A 41 kg spraying drone lands on two tubular skids. Their four ends are open, sawn aluminium. Each end needs a foot that carries the drone, closes the tube and spares the van's floor.

- Tube: 22.2 mm outside, horizontal, its axis to stand 16 mm above the ground.
- Other joints on the skid hang 14.5 mm below its axis and must stay off the ground.
- At least 110 mm of plain tube is free at each end.
- Load: about 100 N standing, 200 N in a hard landing.
- The foot is pushed on by hand, without fasteners, and must not work off when the drone slides on landing.
- Mud, stones, sun, crop chemicals.
- Yearly need: 40,000.

Everything asked here points to a rubber cup: it cushions, closes the tube and holds by stretching. I press it in EPDM, which stands sun and wet. It stands sprays thinned with water too, but oils and the solvents in concentrates swell it, so spills of those must be rinsed off.

The outside diameter is 32 mm, so a foot lying on the ground holds the axis at 16 mm and the other joints 1.5 mm clear, before stretch and load. Stretched over the tube, the foot grows by 0.3 mm all round. With a rubber of 4 MPa it then gives about 0.5 mm standing and 0.8 mm in a hard landing, which leaves 1.3 mm and 1.0 mm. The skid bends as well, and in a hard landing that may use up the rest, so the gap is to be measured under 200 N a foot on the first skid. The bore is 21.4 mm, 0.8 mm under the tube, which leaves a wall of 5.3 mm to take the load.

The foot is 46 mm long. A 5 mm end wall closes the tube and covers its sawn edge, and 39 mm of bore grip it. That length also spreads the landing load. A 2 mm flare at the mouth opens to 23.4 mm, so the tube finds its way in by hand.

The closed end is rounded by 4 mm, so that the leading feet slide over stubble without catching. The trailing feet meet it with their mouth, a 5 mm step rounded by only 1.5 mm. There the stretched rubber must hold: it presses on the tube with about 130 N in all, which at a friction of 0.5 resists 65 N. The weight on the foot adds 100 N to that in a hard landing, but it also lets the ground drag the foot off: on dry concrete, at a friction of 0.8, with 160 N. So 165 N hold against 160 N, which is hardly a margin, and the first landings are to include slides on dry concrete. If a foot creeps on the first landings, the mould's core is turned down to 20.6 mm, which about doubles the grip. There are no undercuts, and the cup strips off a plain core.

CAD program (CadQuery, mm):

```python
"""Foot. Z runs along the tube, which lies level in use; the tube's end is at Z = 0 and the foot's mouth looks to -Z."""

import cadquery as cq

SKID_D = 22.225
FOOT_D = 32
FOOT_LENGTH = 46


def make_foot():
    foot = (
        cq.Workplane("XZ")
        .polyline([
            (0, 5),
            (FOOT_D / 2, 5),
            (FOOT_D / 2, 5 - FOOT_LENGTH),
            (SKID_D / 2 + 0.6, 5 - FOOT_LENGTH),
            (SKID_D / 2 - 0.4, 7 - FOOT_LENGTH),
            (SKID_D / 2 - 0.4, 0),
            (0, 0),
        ])
        .close()
        .revolve(360, (0, 0), (0, 1))
    )
    foot = foot.faces(">Z").edges().fillet(4)
    return foot.faces("<Z").edges(cq.selectors.RadiusNthSelector(-1)).fillet(1.5)


result = make_foot()
```
